- Joins a plastic wheel to a 6 mm steel shaft on a small court robot; 480 a year, one type for all wheels.
- Shaft: flat 2.5 mm from its axis. On the drive motor it stands 22 mm out of the gearbox face, and the flat starts at 7 mm.
- A felt seal ends 7 mm from that face; the hub should run just clear of it.
- Wheel: seat bored 12.3 mm, 5.6 mm deep; four M3 screws on a 19 mm circle reach 6 to 8 mm past the wheel's seat.
- Torque: 1.9 N m at stall, both ways. Radial load: 80 N.
- Ball fluff and dust; wheels must come off for service.

The wheel runs true only if bore and seat share one axis, so the hub is turned and reamed in one chucking. It is 6061 aluminium, which takes threads that a plastic wheel couldn't hold through repeated service.

The body is 25 mm in diameter and 10 mm long, enough for the longest wheel screw. A pilot of 12 by 3 mm centres the wheel, so the four M3 screws only clamp.

One M4 set screw bears on the shaft's flat. At stall its tip, 1.25 mm in radius, is pushed with up to 1.9 / 0.00125 = 1.5 kN. The 9.5 mm of metal from bore to outside gives an 8 mm screw 7.5 mm of thread, and the thread sees under 20 MPa.

The M3 holes lie at 45 degrees to the set screw, which leaves 3.2 mm between the bores.

The model, in FreeCAD:

```python
"""Hub. Reamed for a 6 mm shaft with a flat; four M3 for the wheel, one M4 for the set screw. z = 0 is the end at the felt, 7.2 mm from the drive motor's gearbox face."""

import FreeCAD as App
import Part
from FreeCAD import Vector
from math import cos, radians, sin

X = Vector(1, 0, 0)
Z = Vector(0, 0, 1)
SHAFT_D = 6
HUB_D = 25
HUB_L = 10
HUB_PILOT = (12, 3)
HUB_PCD = 19
HUB_HOLES = (45, 135, 225, 315)


def polar(r, angle):
    return r * cos(radians(angle)), r * sin(radians(angle))


def rod(start, way, d, length):
    return Part.makeCylinder(d / 2, length, Vector(*start), way)


def turned(profile):
    """Revolves (radius, height) about z."""
    points = [Vector(r, 0, z) for r, z in profile]
    face = Part.Face(Part.makePolygon(points + points[:1]))
    return face.revolve(Vector(0, 0, 0), Z, 360)


HUB_PROFILE = [(HUB_D / 2 - 0.5, 0), (HUB_D / 2, 0.5), (HUB_D / 2, HUB_L), (HUB_PILOT[0] / 2, HUB_L), (HUB_PILOT[0] / 2, HUB_L + HUB_PILOT[1] - 0.5), (HUB_PILOT[0] / 2 - 0.5, HUB_L + HUB_PILOT[1])]

hub = turned([(SHAFT_D / 2, 0), *HUB_PROFILE, (SHAFT_D / 2, HUB_L + HUB_PILOT[1])])
for angle in HUB_HOLES:
    hub = hub.cut(rod((*polar(HUB_PCD / 2, angle), 0), Z, 3, HUB_L))
hub = hub.cut(rod((0, 0, HUB_L / 2), X, 4, HUB_D))

result = hub
Part.show(result)
```
